- Hangs a ring-shaped current transformer (CT) under a cabinet's roof, round a high-voltage bushing, and helps the 2 mm roof to bear the pull on that bushing. Datum: the bushing's axis at the roof's underside.
- The bushing is 48 mm across and passes straight down.
- The CT is 140 mm across and 52 mm high, with a 66 mm bore and a mass of about 2 kg. Two ears have 9 mm holes, at 60 mm right and 60 mm back, and at 60 mm left and 60 mm forward; the ears end 13 mm past the holes' centres. Its terminals face left, 86 mm out, and must stay within reach.
- On the roof stands a ring of 180 mm that carries the bushing. A line may pull with 500 N in any direction, 280 mm above the roof.
- Roof ribs begin 110 mm in front and behind. A baffle lies 120 mm below.
- Damp air, hot after a fault. 200 a year.

Holding 2 kg is easy; the bushing's pull of 500 N x 0.28 m = 140 N m is the real load. A hat section answers both: its floor carries the CT, and its two webs stand under the roof as deep stiffeners. It is 2 mm 304, laser cut and folded, which stands damp and heat uncoated.

The webs are 168 mm apart, so they run under the edge of the 180 mm ring and take its load directly. For a pull along them they offer 2 x 2 x 95² / 6 = 6000 mm³: 140 N m / 6000 mm³ = 23 MPa.

Between the webs are 166 mm, which leaves 10 mm beside the CT's ears. The ends are open, so the CT slides in sideways and its terminals can be reached. The floor is 200 mm long and reaches 14 mm past them.

An 88 mm hole keeps the floor 20 mm off the bushing, yet leaves a rim for the CT to sit on. Lips, for welding to the roof, end 6 mm short of the ribs.

The model, in OpenSCAD:

```openscad
// CT cradle. Hangs under the roof, z = 0.

$fn = 192;
eps = 0.01;

DECK_T = 2;
CLEAR_8 = 9;  // clearance hole, M8
CRADLE_W = 200;
CRADLE_D = 170;
CRADLE_H = 95;
CRADLE_LIP = 20;
CT_EAR = 60;
CORE_BORE = 88;

function left(v) = [-v[1], v[0]];
function turned(v, angle) = v * cos(angle) + left(v) * sin(angle);

// One face of the sheet: the mid-line with its bends, moved off to the left
function side(points, radius, off) =
    let (
        last = len(points) - 1,
        ways = [for (i = [0 : last - 1])
            (points[i + 1] - points[i]) / norm(points[i + 1] - points[i])]
    )
    [
        points[0] + left(ways[0]) * off,
        for (i = [1 : last - 1])
            let (
                a = ways[i - 1],
                b = ways[i],
                turn = atan2(cross(a, b), a * b),
                setback = radius * tan(abs(turn) / 2),
                r = sign(turn) * radius,
                centre = points[i] - a * setback + left(a) * r,
                steps = ceil($fn * abs(turn) / 360)
            )
            for (k = [0 : steps])
                centre - left(turned(a, turn * k / steps)) * (r - off),
        points[last] + left(ways[last - 1]) * off
    ];

// The section of a sheet t thick along a mid-line; bends have an inside radius of t.
module folded(points, t) {
    upper = side(points, 1.5 * t, t / 2);
    lower = side(points, 1.5 * t, -t / 2);
    polygon(concat(upper, [for (i = [len(lower) - 1 : -1 : 0]) lower[i]]));
}

// A hole through the floor of the cradle
module floor_hole(d) {
    translate([0, 0, -CRADLE_H - eps])
        cylinder(d = d, h = DECK_T + 2 * eps);
}

m = DECK_T / 2;
y = (CRADLE_D - DECK_T) / 2;
half = [[y + CRADLE_LIP, -m], [y, -m], [y, m - CRADLE_H]];

difference() {
    rotate([90, 0, 90])
        linear_extrude(height = CRADLE_W, center = true)
            folded(concat(half, [for (i = [2 : -1 : 0]) [-half[i][0], half[i][1]]]), DECK_T);

    floor_hole(CORE_BORE);
    for (s = [1, -1])
        translate([s * CT_EAR, s * CT_EAR, 0])
            floor_hole(CLEAR_8);
}
```
